- A screwed collar locks the folding joint of a drone arm. This part keeps vibration from unscrewing it, yet lets a hand turn it.
- Datum: the joint's split on the arm's axis, x outboard.
- Seat: a flat 8 mm wide, 18.5 mm from the axis, from x = -39 to -13, with 3.1 mm rivet holes at x = -33 and -20.
- Between seat and collar the joint swells to a radius of 20.7 mm at x = 17. Outboard of that it tapers, to 20.4 mm at x = 27.
- Collar, locked: starts at x = 19. It has 12 round ribs, 3.4 mm across, centred on a 22.6 mm radius.
- To unlock, the collar moves 31.5 mm outboard; it must find its own way back under the part. Where it meets the part again, it has about 0.5 mm of play to each side.
- Press on the ribs: 5 to 15 N.
- Wet, with pesticide mist. 1,200 a year.

A leaf spring does this in one piece. It is laser-cut from 0.6 mm stainless 301 spring strip, bent three times and blackened.

The ribs are 2 x 22.6 x sin 15° = 11.7 mm apart. A 14 mm wide leaf therefore rests across two of them, and must rise about 0.8 mm before the collar can turn.

From the riveted flat the leaf climbs at 20 degrees to 4.8 mm above its seat, which clears the swelling, then runs level over the collar's edge to x = 27. The last 12 mm turn up at 30 degrees for the returning collar to lift the leaf. Without the collar the leaf sinks onto the joint at x = 27; its tip then slopes at about 26 degrees and ends 20.4 + 12 x sin 26° = 25.7 mm from the axis. The ribs reach 22.6 + 1.7 = 24.3 mm, and 24.8 mm with the collar's play, so they pass 0.9 mm under the tip's end. A turned-up end of 10 mm would stop at 24.8 mm, where a rib can butt against it.

Over a free length of about 36 mm the leaf gives 3 N per mm. The root bend is made shallower than it sits, at 15 degrees instead of 20, for some 3 mm of preload and 9 N. The program draws the leaf as it sits: bent to the drawn 20 degrees, it would press with only 0.2 x 3 = 0.6 N, so the program's opening note gives the bender 15 for the root and leaves the other two bends as drawn. The stress is then 9 x 36 / 0.84 = 390 MPa, well within hard 301.

The part in CadQuery (millimetres):

```python
"""Collar catch, drawn as it sits on the joint.

x = 0 is the joint's split; z = 0 is the seat, 18.5 mm from the arm's axis, and z points away from that axis.
For the bender: bend the root to 15 degrees, not the drawn 20, so that the leaf presses with 9 N; the other two bends are as drawn.
"""

from math import cos, pi, radians, sin, tan
import cadquery as cq

RIVET_HOLE = 3.1
FIXED_RIVETS = (-33, -20)
COLLAR_RIBS, COLLAR_RIB_D, COLLAR_RIB_R = 12, 3.4, 22.6
CATCH_W = 14
CATCH_T = 0.6
CATCH_BEND_R = 3
CATCH_PRESS = 0.2
CATCH_SEAT = 18.5
CATCH_FROM = -39
CATCH_KNEE = -13
CATCH_TO = 27
CATCH_RAMP, CATCH_TIP, CATCH_TIP_L = 20, 30, 12  # degrees; the tip rides up onto the ribs


def slope(angle):
    return tan(radians(angle))


CATCH_RISE = COLLAR_RIB_R * cos(pi / COLLAR_RIBS) + COLLAR_RIB_D / 2 - CATCH_PRESS - CATCH_SEAT

# x, z of the underside and angle of each bend; one leg of every bend is level
bends = [
    (CATCH_KNEE, 0, CATCH_RAMP),
    (CATCH_KNEE + CATCH_RISE / slope(CATCH_RAMP), CATCH_RISE, CATCH_RAMP),
    (CATCH_TO, CATCH_RISE, CATCH_TIP),
]
lower = [(x + CATCH_T / 2 * slope(a / 2), z) for x, z, a in bends]
upper = [(x - CATCH_T / 2 * slope(a / 2), z + CATCH_T) for x, z, a in bends]

tip = radians(CATCH_TIP)
end_x = CATCH_TO + CATCH_TIP_L * cos(tip)
end_z = CATCH_RISE + CATCH_T / 2 + CATCH_TIP_L * sin(tip)
dx, dz = CATCH_T / 2 * sin(tip), CATCH_T / 2 * cos(tip)

catch = (
    cq.Workplane("XZ")
    .polyline(
        [(CATCH_FROM, 0), *lower, (end_x + dx, end_z - dz)]
        + [(end_x - dx, end_z + dz), *reversed(upper), (CATCH_FROM, CATCH_T)]
    )
    .close()
    .extrude(CATCH_W / 2, both=True)
)

# the inside and the outside of each bend share one centre
inside, outside = CATCH_BEND_R, CATCH_BEND_R + CATCH_T
radii = (outside, inside, outside, inside, outside, inside)
for (x, z), r in zip(lower + upper, radii):
    catch = catch.edges(cq.selectors.NearestToPointSelector((x, 0, z))).fillet(r)

rivet_holes = (
    cq.Workplane("XY")
    .pushPoints([(x, 0) for x in FIXED_RIVETS])
    .circle(RIVET_HOLE / 2)
    .extrude(2 * CATCH_T, both=True)
)

result = catch.cut(rivet_holes)
```
